The bow of an underwater vehicle carries 3 kg of ballast, which comes out as payload goes in.
- Three equal weights of about 1 kg, stacked one behind another; any can be left out.
- They lie in a dry, round bore of 176 mm, against a ring-shaped shoulder whose opening is 136 mm across.
- Two M6 threads in the shoulder, 21 mm deep, 59 mm either side of the bore's axis and 49.5 mm below it, take 80 mm screws through the full stack, and shorter ones when a weight is out.
- The stack, with 4 mm of shims on it, is at most 70 mm long.
- Keep the mass low, and leave the space above the axis free.
- Bilge water must pass aft along the lowest line to a leak sensor.
- A compass sits 1.1 m aft.
- Damp, salty air. Fifteen a year.

The weight should fill the bottom of the bore and nothing else. It is a segment of a disc of 87.5 mm radius, 0.5 mm inside the bore, cut off flat 31 mm below the axis. That leaves about 6,400 mm²; in 20 mm steel it weighs 6,400 × 20 × 7.85 × 10⁻⁶ = 1.0 kg. Three make 60 mm, or 64 mm with the shims, which leaves 16 mm of screw for the threads.

Zinc-coated mild steel is cheap and dense, and at 1.1 m from the compass it needn't be non-magnetic. The outline is laser-cut. The two 6.6 mm holes are drilled in a jig, because they are only a third as wide as the plate is thick. A 12 mm notch at the bottom reaches up to 66 mm from the axis, past the shoulder's edge, so bilge water runs through the whole stack.

CAD program (FreeCAD, mm):

```python
"""Nose weight."""

import FreeCAD as App
import Part
from FreeCAD import Vector

CLEAR = {3: 3.4, 4: 4.5, 5: 5.5, 6: 6.6, 8: 9.0}

NOSE_BORE_R = 88
NOSE_PLATE_T = 20
NOSE_PLATE_TOP = -31
DRAIN_W, DRAIN_R = 12, 66  # notch that lets bilge water through to the leak probes
NOSE_PLATE_SCREWS = [App.Rotation(Vector(0, 0, 1), a).multVec(Vector(0, -77, 0)) for a in (-50, 50)]


weight = Part.makeCylinder(NOSE_BORE_R - 0.5, NOSE_PLATE_T)
weight = weight.common(
    Part.makeBox(
        2 * NOSE_BORE_R,
        2 * NOSE_BORE_R,
        NOSE_PLATE_T,
        Vector(-NOSE_BORE_R, NOSE_PLATE_TOP - 2 * NOSE_BORE_R, 0),
    )
)
corners = [
    e
    for e in weight.Edges
    if abs(e.CenterOfMass.y - NOSE_PLATE_TOP) < 0.001 and abs(e.CenterOfMass.z - NOSE_PLATE_T / 2) < 0.001
]
weight = weight.makeFillet(4, corners)

drain_end = -DRAIN_R - DRAIN_W / 2
drain = Part.makeBox(DRAIN_W, drain_end + NOSE_BORE_R, NOSE_PLATE_T, Vector(-DRAIN_W / 2, -NOSE_BORE_R, 0))
drain = drain.fuse(Part.makeCylinder(DRAIN_W / 2, NOSE_PLATE_T, Vector(0, drain_end, 0))).removeSplitter()
weight = weight.cut(drain)

for place in NOSE_PLATE_SCREWS:
    weight = weight.cut(Part.makeCylinder(CLEAR[6] / 2, NOSE_PLATE_T + 2, place - Vector(0, 0, 1)))

result = weight.removeSplitter()
Part.show(result)
```
